If both seats of the feed valve leak and the robot's PP drip tray fills up, the surplus must reach the floor without touching the battery or boards. Design that path. It may have to carry 1 litre a minute of disinfectant.

Heights are from the floor, in mm. The tray's inner floor is at 270 and its rim at 292; its area is about 52,000 mm², and it must keep at least 0.7 litres before anything drains. The path is vertical. It crosses decks with 18 mm openings and finally the steel bottom plate, from 72 down to 67, with a 17 mm opening. The tray's own hole will be cut to suit. Electronics shelves end 9 mm from the path's centre line. It carries no load but its own weight. 200 a year.

One straight tube can be both weir and drain. I use 16 × 2 mm polypropylene, which welds to the tray and resists the disinfectant. It is sawn from stock, so it needs no tool.

An outside diameter of 16 passes the 17 mm opening in the bottom plate and clears the shelves by 1 mm. The bore is 12.

The top stands 16 mm above the tray's floor, so 52,000 mm² × 16 mm keeps 0.8 litres. That leaves 6 mm to the rim. With that head, the mouth of the 12 mm bore is drowned and passes 1.4 litres a minute by the orifice formula (coefficient 0.6), 1.4 times the leak. The weir formula would give nearly 2, but it no longer holds at a head of half the bore.

The lower end stops at 63, 4 mm below the plate, so that drops leave from the tube and not along the steel. That makes the length 223 mm, with plain square ends.

The part in OpenSCAD (millimetres):

```openscad
// Drain tube. The last resort: it runs only if both seats of the valve leak and the tray is full, and keeps that off the battery.
// z = 0 is the tube's lower end, 63 above the floor.

$fn = 96;

COLLAR_Z0 = 260.5;
COLLAR_WALL = 4.5;
PLATE_Z0 = 67;
SHEET_T = 3;
DECK_Z = COLLAR_Z0 + COLLAR_WALL;
FLOOR_Z = DECK_Z + SHEET_T;
TRAY_WALL = 2;
DRAIN_D = 16;
DRAIN_WALL = 2;
DRAIN_WEIR = 16;

DRAIN_Z0 = PLATE_Z0 - 4;
DRAIN_Z1 = FLOOR_Z + TRAY_WALL + DRAIN_WEIR;
length = DRAIN_Z1 - DRAIN_Z0;

linear_extrude(length)
    difference() {
        circle(d = DRAIN_D);
        circle(d = DRAIN_D - 2 * DRAIN_WALL);
    }
```
